We want the touchscreen and the three start, reset and stop buttons on our operator console to read as one field, set off from the grey face in the machine's blue. Design that surround.

Measure from the top centre of the face, x right and y up. The face is flat from y 0 to −355, and at least 370 mm wide where you need it. The screen's frame covers 286 × 198 mm, centred at y −123. The buttons' rims are 31 mm across, at x −97, −33 and 31, all at y −249. The face has 3.4 mm holes at (±152, −15) and (±134, −268).

Nothing loads it except a cleaning cloth. It should stand no higher than the screen's frame, which is 6 mm. One for each console; we make 60 a year.

With no load to carry, this piece is about colour and outline. Acrylic sheet is blue right through and the laser leaves its edges smooth, so nothing needs painting. A mould would be hard to justify for 60 a year.

It is an open frame with a band 8 mm wide and 3 mm thick, half the height of the screen's frame. Outside it measures 322 × 293 mm, with the two lower corners cut off at 45 degrees. Screen and buttons lie inside with no bar between them, which makes them one field.

The band is too narrow for a sound screw hole, so a round ear of 14 mm diameter surrounds each of the four holes. The holes are 3.4 mm for M3 screws, and the small play lets the acrylic move a little against the steel. The upper ears reach in to x ±145 and down to y −22, so they lie diagonally off the upper corners of the screen's frame, at (±143, −24), and clear them by at least 5.7 mm.

The model, in CadQuery:

```python
"""Console bezel."""

import cadquery as cq

BOTH = (-1, 1)
BEZEL_HALF, BEZEL_BAND, BEZEL_T = [(161, -5), (161, -255), (118, -298)], 8, 3
BEZEL_SCREWS = [(s * x, y) for s in BOTH for x, y in ((152, -15), (134, -268))]


def mirrored(half):
    """A whole outline, counter-clockwise, from its right half given from the top down."""
    return half[::-1] + [(-x, y) for x, y in half if x]


rim = mirrored(BEZEL_HALF)

result = (
    cq.Workplane("XY")
    .polyline(rim)
    .close()
    .extrude(BEZEL_T)
    .polyline(rim)
    .close()
    .offset2D(-BEZEL_BAND)
    .cutBlind(BEZEL_T)
    .pushPoints(BEZEL_SCREWS)
    .circle(7)
    .extrude(BEZEL_T)
    .pushPoints(BEZEL_SCREWS)
    .circle(1.7)
    .cutBlind(BEZEL_T)
)
```
